This is the front half of a reception robot's chest cover, split at the neck's axis. Datum is the top of the shoulder plate, on the neck's axis.

The plate has M4 threads 100 mm to each side, 44 mm ahead.  The neck is a turning tube, 108 mm across, from 109 mm up.

Shoulder housings stand on the plate from 87 to 116 mm out, 25 mm ahead and 91 mm high. Leave the arms a 67 mm radius round a line 65 mm up, from 110 mm outward.

The belly cover, 133 mm to each side and 159 mm ahead, rises inside yours to 5 mm below datum. Overlap it by 30 mm. A raised tongue on its front, 46.2 mm wide 1 mm above your lower edge and 42.8 mm at its top, needs a notch that ends 7 mm below datum.

Expect visitors to lean on it with 50 N. Two a year, fitted from the front.

The arms and neck leave a doubly curved shell with three large openings. For two a year I sinter it in PA12 with a 2.5 mm wall, then paint it.

The lower edge is 274 mm wide and reaches 163 mm ahead, so its inside clears the belly by 1.5 mm. It hangs 36 mm below the plate's top and laps the belly by 31 mm. A notch in front takes the tongue. It widens as the tongue does, from 44 mm at its top to 47.6 mm at the lower edge, for 0.6 mm a side all the way up. With less taper, at 46.3 mm wide 1 mm above that edge, it would leave the tongue under 0.1 mm a side there, which sintering and paint use up, and would bind.

The chest slopes inward and the shoulder housings would break through it. Each armhole therefore starts 88 mm out and 24 mm up, with a 40 mm corner. The arm's 67 mm sweep is cut away as well. A bead 7 mm wide and 2 mm proud thickens this edge.

The neck opening is 116 mm across, 4 mm clear of the tube.

Two 4 mm shelves lie on the plate and take one M4 screw each, so a lean on the chest goes into the plate.

The part in CadQuery (millimetres):

```python
"""Chest front.

x is to the robot's left, y to its rear, and z up from the floor: the brief's datum lies at z = 825.63.
"""

import math
import cadquery as cq

thick = 3.04
plate = 4.76
heavy = 6.35
clear = {2: 2.4, 2.5: 2.9, 3: 3.4, 4: 4.5, 5: 5.5, 6: 6.6}  # ISO 273 clearance holes
chassis_z = 135  # underside
chassis_top = chassis_z + heavy
short_post = 200
long_post = 270
deck_z = chassis_top + short_post
deck_top = deck_z + plate
waist_z = deck_top + long_post
waist_top = waist_z + plate
shoulder_plate_z = waist_top + short_post
shoulder_plate_top = shoulder_plate_z + plate
shoulder_x, pitch_foot, pitch_head = 177, 65, 26
shoulder_z = shoulder_plate_top + pitch_foot
pitch_x = 116
wrist_fork = 47  # from a servo bracket's web to the servo's axis
bridge_z = shoulder_z + pitch_head
pan_reach = 15
pan_plate_z = bridge_z + pan_reach
tilt_z = pan_plate_z + thick + wrist_fork
neck_d, neck_gap = 108, 3
seam = 0.6
torso_wall = 2.5
chest_rows = [(790, 137, -163, 112, -22, 2.2, 2.2), (825, 137, -163, 112, -20, 2.2, 2.2), (860, 134, -156, 110, -16, 2.2, 2.2),
              (895, 123, -136, 103, -10, 2.2, 2.2),
              (925, 104, -108, 90, -5, 2.1, 2.1), (944, 82, -83, 76, -2, 2, 2), (955, 61, -61, 61, 0, 2, 2)]
armhole_x, armhole_z, armhole_radius, cap_swing = 88, 850, 40, 67
bead_width, bead_rise = 7, 2  # round the armholes
notch_width = 46
notch_top = 819
chest_screws = (100, 44)


def blend(rows, h):
    """The row at height h, on a smooth curve through the rows."""
    def slope(i):
        a, b, c = rows[max(i - 1, 0)], rows[i], rows[min(i + 1, len(rows) - 1)]
        p, q = b[0] - a[0], c[0] - b[0]
        return [((v - u) * q / p + (w - v) * p / q if p and q else w - u) / (p + q) for u, v, w in zip(a, b, c)]

    k = min(max(sum(r[0] <= h for r in rows) - 1, 0), len(rows) - 2)
    span = rows[k + 1][0] - rows[k][0]
    t = (h - rows[k][0]) / span
    return [(1 + 2 * t) * (1 - t) ** 2 * a + t * (1 - t) ** 2 * span * p + t * t * (3 - 2 * t) * b + t * t * (t - 1) * span * q
            for a, b, p, q in zip(rows[k], rows[k + 1], slope(k), slope(k + 1))]


def on_rows(rows):
    """A surface through rows: its point at a height and a turn from the rear."""
    def point(turn, h):
        z, half, front, back, widest, full_front, full_back = blend(rows, h)
        c, s = -math.sin(turn), math.cos(turn)
        n, depth = (full_front, widest - front) if s < 0 else (full_back, back - widest)
        r = (abs(c) ** n + abs(s) ** n) ** (-1 / n)
        return cq.Vector(half * c * r, widest + depth * s * r, z)
    return point


def normal(surface, turn, h):
    return (surface(turn + 1e-3, h) - surface(turn - 1e-3, h)).cross(surface(turn, h + 1e-4) - surface(turn, h - 1e-4)).normalized()


def under(surface, turn, h, depth):
    return surface(turn, h) - normal(surface, turn, h) * depth if depth else surface(turn, h)


def turns(count=32):
    return [2 * math.pi * k / count for k in range(count)]


def ring(points):
    """A smooth closed outline, in a left and a right half."""
    n = len(points) // 2

    def way(k):
        return (points[k + 1] - points[k - 1]) * (8 / 12) - (points[k + 2] - points[k - 2]) * (1 / 12)

    return cq.Wire.assembleEdges([
        cq.Edge.makeSpline(half, tangents=[way(a), way(b)], parameters=list(range(n + 1)), scale=False)
        for half, a, b in ((points[:n + 1], 0, n), (points[n:] + points[:1], n, 0))])


def lofted(surface, heights, depth=0):
    """The solid inside a surface, or depth under it, with flat ends."""
    def at_end(turn, end):
        h = end
        for _ in range(6):
            z = under(surface, turn, h, depth).z
            h -= (z - end) * 1e-4 / (under(surface, turn, h + 1e-4, depth).z - z)
        return under(surface, turn, h, depth)

    return cq.Solid.makeLoft([
        ring([at_end(t, h) if depth and h in (heights[0], heights[-1]) else under(surface, t, h, depth) for t in turns()])
        for h in heights])


def steps(low, high, count=10, crowd=1):
    """Heights of a loft's sections, crowded toward the top if crowd is over 1."""
    return [high - (high - low) * (1 - k / (count - 1)) ** crowd for k in range(count)]


def shell(rows, wall, depth=0, count=10, crowd=1):
    """A wall of even thickness under a surface, open at both ends."""
    surface, heights = on_rows(rows), steps(rows[0][0], rows[-1][0], count, crowd)
    return cq.Workplane(obj=lofted(surface, heights, depth)).cut(cq.Workplane(obj=lofted(surface, heights, depth + wall)))


def level(rows, z, depth):
    """The flat outline of a body at height z, depth inside its skin."""
    return ring([cq.Vector(p.x, p.y, z) for p in (under(on_rows(rows), t, z, depth) for t in turns())])


chest_front_screws = [(x * chest_screws[0], -chest_screws[1]) for x in (-1, 1)]


def armholes(margin):
    holes = (
        cq.Workplane("XZ")
        .pushPoints([(side * (armhole_x + 100), armhole_z + 100) for side in (1, -1)])
        .rect(200 + 2 * margin, 200 + 2 * margin)
        .extrude(200, both=True)
        .edges("|Y")
        .fillet(armhole_radius + margin)
    )
    for side in (1, -1):  # the shoulder caps swing here
        holes = holes.union(
            cq.Workplane("YZ", origin=(side * shoulder_x, 0, shoulder_z))
            .circle(cap_swing + margin)
            .extrude(-side * (shoulder_x - pitch_x + 6))
        )
    return holes


bead = shell(chest_rows, bead_rise + torso_wall / 2, -bead_rise, 14, 1.4).intersect(armholes(bead_width))
neck = cq.Workplane("XY", origin=(0, 0, tilt_z)).circle(neck_d / 2 + neck_gap + 1).extrude(-60)
chest = shell(chest_rows, torso_wall, count=14, crowd=1.4).union(bead).cut(neck).cut(armholes(0))

front = cq.Workplane("XY", origin=(0, -seam / 2 - 400, 700)).box(800, 400, 400, centered=(True, False, False))

# shelves that lie on the shoulder plate
inside = cq.Solid.extrudeLinear(level(chest_rows, shoulder_plate_top, torso_wall / 2), [], cq.Vector(0, 0, 4))
shelves = (
    cq.Workplane("XY", origin=(0, 0, shoulder_plate_top))
    .pushPoints([(math.copysign(abs(x) + 20, x), y - 20) for x, y in chest_front_screws])
    .rect(60, 60)
    .pushPoints(chest_front_screws)
    .circle(clear[4] / 2)
    .extrude(4)
    .intersect(cq.Workplane(obj=inside))
)

# Widens downward as the belly's tongue does, to clear it by 0.6 a side all the way.
half, low = notch_width / 2, chest_rows[0][0] - 20
notch = (
    cq.Workplane("XZ", origin=(0, -100, 0))
    .polyline([(half + 2, low), (half - 1, notch_top), (1 - half, notch_top), (-half - 2, low)])
    .close()
    .extrude(100)
    .edges("|Y")
    .fillet(5)
)

result = chest.intersect(front).union(shelves).cut(notch)
```
